Each end of each stator tooth needs a piece that guides the winding and keeps copper off steel. With twelve teeth and 20,000 motors, that makes 480,000 a year, preferably all alike.

Coordinates: y outward from the motor axis along the tooth, z outward from the end of the steel stack, mm.

- Tooth 11.5 wide, winding space from y 42 to y 52; neighbouring teeth every 30°.
- Two holes of 2 mm in the steel at x ±2.5, y 54.3.
- Coil: 26 turns of 1.35 wire, four layers, 4.9 high, wound under tension.
- The core is hinged behind its slots. It is opened out straight for winding and closed into a ring afterwards.
- At least 2.5 creepage from copper to steel.
- An insulating film, 0.25 thick, lines the slot on both sides of the tooth. It stands 2.5 out of the stack, between the coil and this piece.
- A flat ring-shaped circuit board, 109 across, rests on these pieces at one end and must clear the coil by 1.
- The rotor, 79.6 across, passes inside.
- Winding at 125 °C; 200 V supply; flame-retardant.

I shape it as the end of a bobbin: a saddle between two cheeks. It is symmetrical about the tooth, so one moulding fits both ends of the stack. Glass-filled flame-retardant PBT is stiff enough for the winding pull and suits the temperature.

The saddle is 3.5 high: 2.5 for creepage, where the slot's film stands against its sides, and 1 for the radius that the wire bends round. The coil therefore ends at 8.4. The inner cheek stops there, and the outer one goes on to 9.5 to carry the board 1.1 clear of the copper. The inner cheek starts at y 40.8, outside the rotor.

Two tapered pegs, 2.5 long, locate the piece until the coil holds it. The saddle is cored from below, to side walls of about 1.2 and a roof of 1.4, against sink marks. Everything draws along z, with the parting at the face on the steel.

The model, in CadQuery:

```python
"""Tooth insulator. The end of a bobbin: a saddle between two cheeks, pegged into the core."""

import math
import cadquery as cq

draft = 1
tooth_w = 11.5
slot_floor = 52
tooth_neck = 42
peg_d, peg_l, peg_x, peg_y = 2, 2.5, 2.5, 54.3
creepage = 2.5
saddle_r = 1
cheek_t = 1.2
cheek_h = 9.5
saddle_h = creepage + saddle_r
coil_build = 4.9


def lean(depth, angle):
    return depth * math.tan(math.radians(angle))


def drafted_block(x0, y0, x1, y1, r, height, taper):
    """A block on z = 0 with rounded corners, narrowing upward."""
    outline = cq.Sketch().rect(x1 - x0, y1 - y0).vertices().fillet(r)
    return (
        cq.Workplane("XY", origin=((x0 + x1) / 2, (y0 + y1) / 2, 0))
        .placeSketch(outline)
        .extrude(height, taper=taper)
    )


peg_spots = [(peg_x, peg_y), (-peg_x, peg_y)]
foot_x, foot_y = peg_x + peg_d, peg_y + peg_d / 2 + 0.2

flank, inner_w, outer_w = tooth_w / 2, 10.3, 12
shoulder = flank - lean(saddle_h, draft)

saddle = (
    cq.Workplane("XZ", origin=(0, tooth_neck - cheek_t / 2, 0))
    .polyline([(-flank, 0), (flank, 0), (shoulder, saddle_h), (-shoulder, saddle_h)])
    .close()
    .extrude(tooth_neck - slot_floor - cheek_t)
    .edges("|Y and >Z")
    .fillet(saddle_r)
)
inner_cheek = drafted_block(-inner_w, tooth_neck - cheek_t, inner_w, tooth_neck, 0.4, saddle_h + coil_build, 0.5)
outer_cheek = drafted_block(-outer_w, slot_floor, outer_w, slot_floor + cheek_t + 0.3, 0.4, cheek_h, 0.5)
foot = drafted_block(-foot_x, slot_floor + 0.3, foot_x, foot_y, 0.8, cheek_t, draft)
insulator = saddle.union(inner_cheek).union(outer_cheek).union(foot)

for x, y in peg_spots:
    peg = cq.Solid.makeCone(
        peg_d / 2 - 0.03, peg_d / 2 - 0.15, peg_l, pnt=cq.Vector(x, y, 0), dir=cq.Vector(0, 0, -1)
    )
    insulator = insulator.union(cq.Workplane(obj=peg))

# The saddle is cored from below
w, length = tooth_w / 4 - 0.9, (slot_floor - tooth_neck) / 2 - 0.6
middle = (tooth_neck + slot_floor) / 2
for x in (flank / 2 - 0.3, 0.3 - flank / 2):
    insulator = insulator.cut(
        drafted_block(x - w, middle - length, x + w, middle + length, 0.6, saddle_h - 1.4, 2 * draft)
    )

result = insulator
```
